This body tilts in the wrist fork of an industrial arm and holds the tool's motor, 60 mm square and 108 mm long. Datum is the tilt axis at the fork's middle. The fork is 90 mm wide inside and closed 98 mm behind the axis; the body swings 115 degrees each way. On the drive side an 88 mm plate seats 40 mm out, with two 6 mm pins 56 mm apart fore and aft and eight M6 threads on a 34 mm circle. With the wrist straight, a 6 mm setting pin through the fork's near cheek, on this same side, enters the body 60 mm in front of the axis and 21 mm above it. Opposite, 43 mm out, a hollow trunnion has a 48 mm spigot and six M4 screws on a 56 mm circle; the motor's plugs pass it. In front, at 96 mm, the motor's plate has M5 screws 50.5 mm above and below, 0 and 28 mm to each side, and two 4 mm pins, 14 mm to opposite sides. Peak torque is 170 N m. 600 a year.

The motor goes in from the front on its plate, so the body is a box open at that end. One sand core makes the room, and A356 hardened to T6 keeps weight off the end of the arm.

It is 86 mm wide, 2 mm clear of the fork on each side. The back is rounded and reaches 85 mm behind the axis. At 115 degrees a front corner comes back to 92 mm, which still clears the fork's 98. The room is 64 mm wide for the 60 mm motor. Top and bottom walls are 15 mm at mid-width, which puts the M5 threads near their middle.

The two pins carry the torque: 170 / 0.056 = 3.0 kN each, about 115 MPa on the aluminium. A land milled inside takes a steel ring under the M6 heads, where only 4.5 mm of casting is clamped. The seats are milled from three sides, and the rest is painted.

If the top, bottom and back ran square across the width, the pattern would tear the sand. They lean in by 1.2 degrees from a parting at mid-width, which takes 0.9 mm off them at each side. The front is milled flat, so its draft goes with the stock.

The model, in FreeCAD:

```python
"""Tilt body."""

import math
import FreeCAD as App
import Part
from FreeCAD import Vector

PITCH = {3: 0.5, 4: 0.7, 5: 0.8, 6: 1, 8: 1.25, 10: 1.5, 12: 1.75, 16: 2}
TAP_DRILL = {3: 2.5, 4: 3.3, 5: 4.2, 6: 5, 8: 6.8, 10: 8.5, 12: 10.2, 16: 14}
CLEARANCE = {3: 3.4, 4: 4.5, 5: 5.5, 6: 6.6, 8: 9, 10: 11, 12: 13.5}
DRAFT = 1.2  # the casting's walls lean by so much from the parting
SETTING_PIN = 6


def polar(radius, angle):
    return radius * math.cos(math.radians(angle)), radius * math.sin(math.radians(angle))


def circle(count, diameter, start=0):
    return [polar(diameter / 2, start + 360 * k / count) for k in range(count)]


def pair(spacing):
    return [(-spacing / 2, 0), (spacing / 2, 0)]


def turned(profile, base, way):
    """A closed profile of (diameter, height) revolved about the way through a base point."""
    points = [Vector(d / 2, 0, z) for d, z in profile]
    face = Part.Face(Part.makePolygon(points + points[:1]))
    solid = face.revolve(Vector(0, 0, 0), Vector(0, 0, 1), 360)
    solid.Placement = App.Placement(base, App.Rotation(Vector(0, 0, 1), way))
    return solid


def seat_room(face, way, d, depth, lead):
    """A machined round recess or bore with a lead-in; it goes into the face."""
    return turned([(0, 0), (d + 2 * lead, 0), (d, -lead), (d, -depth), (0, -depth)], face, way)


def tapped_room(face, way, d, thread):
    core, drilled = TAP_DRILL[d], thread + 2 * PITCH[d]
    return turned([(0, 0), (d, 0), (d, -thread), (core, -thread), (core, -drilled), (0, -drilled - 0.18 * core)], face, way)


J5_OUT = Vector(0, -1, 0)
J6 = Vector(-1, 0, 0)
J5_MARK = (-60, 21)  # a pin through the near cheek into the tilt body
TILT_HALF, TILT_R, TILT_TAIL, TILT_FRONT, TILT_EDGE, TILT_ROOM = 43, 57, 28, 96, 8, (32, 42)
J5_SEAT_D, J5_SEAT_DEPTH = 88, 3
J5_PLATE_FACE = TILT_HALF - J5_SEAT_DEPTH
J5_DOWEL_D, J5_DOWEL_REACH = 6 + 0.01, 6  # 6 F7: they are pressed into the plate, and slip into the tilt body
CLAMP_LAND_D, CLAMP_LAND_DEPTH = 47, 3.5  # a steel ring under the screws' heads
TRUNNION_SEAT_D, TRUNNION_SEAT_DEPTH = 48, 12
J6_THREAD = 14 - 5 + 1.6 * PITCH[5]
J6_DOWELS = [(14, -50.5), (-14, 50.5)]  # one is round and one a diamond pin


def tilt_outline(half, tail, y):
    sides = Part.makePolygon([Vector(tail, y, half), Vector(-TILT_FRONT, y, half),
                              Vector(-TILT_FRONT, y, -half), Vector(tail, y, -half)])
    arc = Part.Arc(Vector(tail, y, -half), Vector(tail + half, y, 0), Vector(tail, y, half)).toShape()
    return Part.Wire(sides.Edges + [arc])


def tilt_skin():
    """Top, bottom and back lean in from the parting at mid-width; the front is milled flat."""
    side = TILT_R - TILT_HALF * math.tan(math.radians(DRAFT))
    sections = [tilt_outline(half, TILT_TAIL, y) for y, half in ((-TILT_HALF, side), (0, TILT_R), (TILT_HALF, side))]
    skin = Part.makeLoft(sections, True, True).removeSplitter()
    edges = [e for e in skin.Edges if abs(e.CenterOfMass.y) > TILT_HALF - 1 and e.CenterOfMass.x > 1 - TILT_FRONT]
    return skin.makeFillet(TILT_EDGE, edges)


def tilt_room():
    face = Part.Face(tilt_outline(TILT_ROOM[1], TILT_TAIL + 4, -TILT_ROOM[0]))
    room = face.extrude(Vector(0, 2 * TILT_ROOM[0], 0))
    edges = [e for e in room.Edges if abs(e.CenterOfMass.y) > TILT_ROOM[0] - 1 and e.CenterOfMass.x > 1 - TILT_FRONT]
    return room.makeFillet(4, edges)


body = tilt_skin().cut(tilt_room())

# Seats
body = body.cut(seat_room(Vector(0, -TILT_HALF, 0), J5_OUT, J5_SEAT_D, J5_SEAT_DEPTH, 0.5))
body = body.cut(seat_room(Vector(0, TILT_HALF, 0), -J5_OUT, TRUNNION_SEAT_D, TRUNNION_SEAT_DEPTH, 0.8))
body = body.cut(Part.makeCylinder(CLAMP_LAND_D / 2, CLAMP_LAND_DEPTH + 5,
                                  Vector(0, -TILT_ROOM[0] - CLAMP_LAND_DEPTH, 0), -J5_OUT))

# J5 output screws, J5 dowels and setting pin
holes = [Part.makeCylinder(CLEARANCE[6] / 2, J5_PLATE_FACE - TILT_ROOM[0], Vector(x, -J5_PLATE_FACE, z), -J5_OUT)
         for x, z in circle(8, 34, 22.5)]
holes += [Part.makeCylinder(J5_DOWEL_D / 2, J5_DOWEL_REACH, Vector(x, -J5_PLATE_FACE, z), -J5_OUT)
          for x, z in pair(56)]
holes.append(Part.makeCylinder(SETTING_PIN / 2, 8, Vector(J5_MARK[0], -TILT_HALF, J5_MARK[1]), -J5_OUT))

# J6 dowels
holes += [Part.makeCylinder(4 / 2, 7, Vector(-TILT_FRONT, y, z), -J6) for y, z in J6_DOWELS]

# Trunnion screws and J6 plate screws
holes += [Part.makeCylinder(4 / 2, 12, Vector(x, TILT_HALF, z), J5_OUT) for x, z in circle(6, 56)]
holes += [tapped_room(Vector(-TILT_FRONT, y, z), J6, 5, J6_THREAD) for y in (-28, 0, 28) for z in (-50.5, 50.5)]

result = body.cut(holes).removeSplitter()
Part.show(result)
```
